The door of a benchtop oven hangs on two brackets, screwed to a front frame of 2 mm steel. That sheet is too thin to hold the screws, so we need something behind it that does.

Take as datum the frame's rear face, at mid-height, on the line midway between the screws. Each bracket has two M5 screws, 9 mm left and right of that line, one pair 186 mm above the datum and one 186 mm below. With the door open and someone pressing on its edge, a pair can be pulled forward with about 330 N, prying included.

Cabinet flanges limit the height to 204 mm above and below the datum, and the width to 17.5 mm on the right. On the left, the frame's opening starts at 39 mm. Insulation starts 8.5 mm behind the frame. The cabinet is welded, then painted. We need 1,000 a year.

Four threads must sit firmly behind a thin sheet, in a space only 8.5 mm deep. I fill that depth with 8 mm flat bar. An M5 screw then has 1.6 diameters of thread, ample for 165 N each.

Two short pads would hold the screws too, but each would have to be placed separately before welding. One bar 404 mm long carries both pairs, so their 372 mm spacing comes from drilling and not from the welder. It also stiffens the frame's edge between the brackets. It stops 2 mm short of the flanges at each end.

The bar is 30 mm wide, which leaves 6 mm from a screw's middle to the edge. Mild steel S235 welds easily to the frame. The work is a saw cut and four tapped holes, and the section stays as bought.

CAD program (CadQuery, mm):

```python
"""Hinge post. The origin is the brief's datum; y points up and z to the front."""

import cadquery as cq

CAB_H = 440
FOOT_H = 20
MID_Z = FOOT_H + CAB_H / 2
POST_W = 30
POST_T = 8
POST_H = 404
PIVOT_X = 275
HINGE_SCREW_X = (-20, -2)
HINGE_SCREW_Z = 186
HINGE_POST_X = 264
HINGE_SCREWS = [(PIVOT_X + x, MID_Z + v * HINGE_SCREW_Z) for v in (1, -1) for x in HINGE_SCREW_X]
HINGE_POST_TAPS = [(x - HINGE_POST_X, z - MID_Z) for x, z in HINGE_SCREWS]
thread = 5
places = HINGE_POST_TAPS
length = POST_H

result = (
    cq.Workplane("XY")
    .box(POST_W, length, POST_T, centered=(True, True, False))
    .translate((0, 0, -POST_T))
    .faces(">Z")
    .workplane(origin=(0, 0, 0))
    .pushPoints(places)
    .hole(thread)
)
```
